Closing one end of a rail cart, this part guards the wheels' path and holds the end's warning and sensing devices. Heights count down from the deck's underside and widths from the centre line, seen from outside. The deck reaches 1,150 mm each way, the skirts' outer faces 1,132 mm, and the girders' ends lie from 625 to 855 mm. The rail heads are centred at 743 mm, 490 mm down, and a trip bar beside the rail reaches up to 427 mm down. Behind the part sit two sounders, 94 mm across, at 575 mm each side and 121 mm down, each screwed to two tapped cleats that are welded to the part's back. An M18 sensor sits at the centre, 51 mm down, with four M4 hood screws at 47 mm each side, 39 and 65 mm down. A switch bracket needs two M6 screws 749 mm to the right, 182 and 282 mm down, and its 6 mm cable enters at 705 mm, 239 mm down. Twenty are needed a year.

The lower edge has two lobes that reach 408 mm down in front of the wheels. That clears the trip bar by 19 mm and the rail head by 82 mm. Between them the edge rises in an arch, to 247 mm.

The plate is 2,284 mm wide. It stands 10 mm proud of each skirt, which leaves a ledge for a fillet weld, and stays 8 mm inside the deck's edge.

At 8 mm, S235 plate gives the M4 and M6 screws enough thread without nuts behind. Laser cutting makes the outline and the openings in one go; only the small threaded holes are drilled and tapped. The sounders' grilles are cut straight into the plate: a 14 mm hole and two rings of slots, 9 mm wide and parted by 10 mm bars. They let the sound out and need no separate cover. An 18.5 mm hole takes the sensor's thread, and a 12 mm hole takes the cable in a grommet.

CAD program (build123d, mm):

```python
"""Front plate."""

import math
from build123d import *

RAIL_H = 107
DECK_T = 10
DECK_Z = RAIL_H + 500
UNDER = DECK_Z - DECK_T
END_T = 8
END_HALF = 1142
END_SIDE_Z, LOBE_Z, ARCH_Z = 337, 189, 350
LOBE_OUT, LOBE_IN, ARCH_HALF = 778, 552, 385
GRILLE_Y, GRILLE_Z, GRILLE_EYE, GRILLE_RINGS, GRILLE_BAR = 575, 476, 14, ((18, 27), (37, 46)), 10
HOOD_W = 56
HOOD_TOP = 573
HOOD_SCREWS = [(s * (HOOD_W / 2 + 19), down) for s in (-1, 1) for down in (15, 41)]
SENSOR_Z, SENSOR_HOLE = HOOD_TOP - 27, 18.5
BRACKET_Y = 730
BRACKET_Z = 200
BRACKET_BOLTS = [(19, 115), (19, 215)]
SWITCH_CABLE, SWITCH_CABLE_HOLE = (705, 358), 12
CUT = Mode.SUBTRACT
Z = Vector(0, 0, 1)


def corner_arc(a, b, c, radius):
    """Start, middle and end of the arc that rounds the corner at b."""
    u, v = (a - b).normalized(), (c - b).normalized()
    half = math.radians(u.get_angle(v)) / 2
    back = radius / math.tan(half)
    return b + u * back, b + (u + v).normalized() * (radius / math.sin(half) - radius), b + v * back


def outline(corners, plane=Plane.XY):
    """A face through corners (x, y) or (x, y, radius)."""
    points = [Vector(*c[:2]) for c in corners]
    runs = [corner_arc(points[k - 1], p, points[(k + 1) % len(points)], c[2]) if c[2:] and c[2] else (p,)
            for k, (p, c) in enumerate(zip(points, corners))]
    edges = []
    for run, following in zip(runs, runs[1:] + runs[:1]):
        if len(run) == 3:
            edges.append(Edge.make_three_point_arc(*run))
        if (following[0] - run[-1]).length > 1e-6:
            edges.append(Edge.make_line(run[-1], following[0]))
    return plane.location * Face(Wire(edges))


def both_sides(half):
    """The corners of a symmetric outline from those of its right half."""
    return [(-c[0], *c[1:]) for c in reversed(half)] + list(half)


def pins(d, places, zs, mode=Mode.ADD):
    """Upright cylinders, or holes, at places (x, y)."""
    with Locations(*[(x, y, zs[0]) for x, y in places]):
        Cylinder(d / 2, zs[1] - zs[0], align=(Align.CENTER, Align.CENTER, Align.MIN), mode=mode)


HOOD_TAPS = [(x, HOOD_TOP - down) for x, down in HOOD_SCREWS]
BRACKET_TAPS = [(BRACKET_Y + x, BRACKET_Z + y) for x, y in BRACKET_BOLTS]


def end_plate():
    """The outline, grilles and switch holes: x across the cart, y the height over the floor (the deck's underside is at 597), z outward."""
    lower = [(ARCH_HALF, ARCH_Z, 90), (LOBE_IN, LOBE_Z, 120), (LOBE_OUT, LOBE_Z, 60), (END_HALF, END_SIDE_Z, 45), (END_HALF, UNDER)]
    extrude(outline(both_sides(lower)), END_T, dir=Z)
    with BuildSketch() as grille:
        for inner, outer in reversed(GRILLE_RINGS):
            Circle(outer)
            Circle(inner, mode=CUT)
        Rectangle(2 * GRILLE_Y, GRILLE_BAR, mode=CUT)
        Rectangle(GRILLE_BAR, 2 * GRILLE_Y, mode=CUT)
        Circle(GRILLE_EYE / 2)
    for side in (-1, 1):
        extrude(grille.sketch.moved(Pos(side * GRILLE_Y, GRILLE_Z)), END_T, dir=Z, mode=CUT)
    pins(6, BRACKET_TAPS, (0, END_T), CUT)
    pins(SWITCH_CABLE_HOLE, [SWITCH_CABLE], (0, END_T), CUT)


with BuildPart() as plate:
    end_plate()
    pins(SENSOR_HOLE, [(0, SENSOR_Z)], (0, END_T), CUT)
    pins(4, HOOD_TAPS, (0, END_T), CUT)

result = plate.part
```
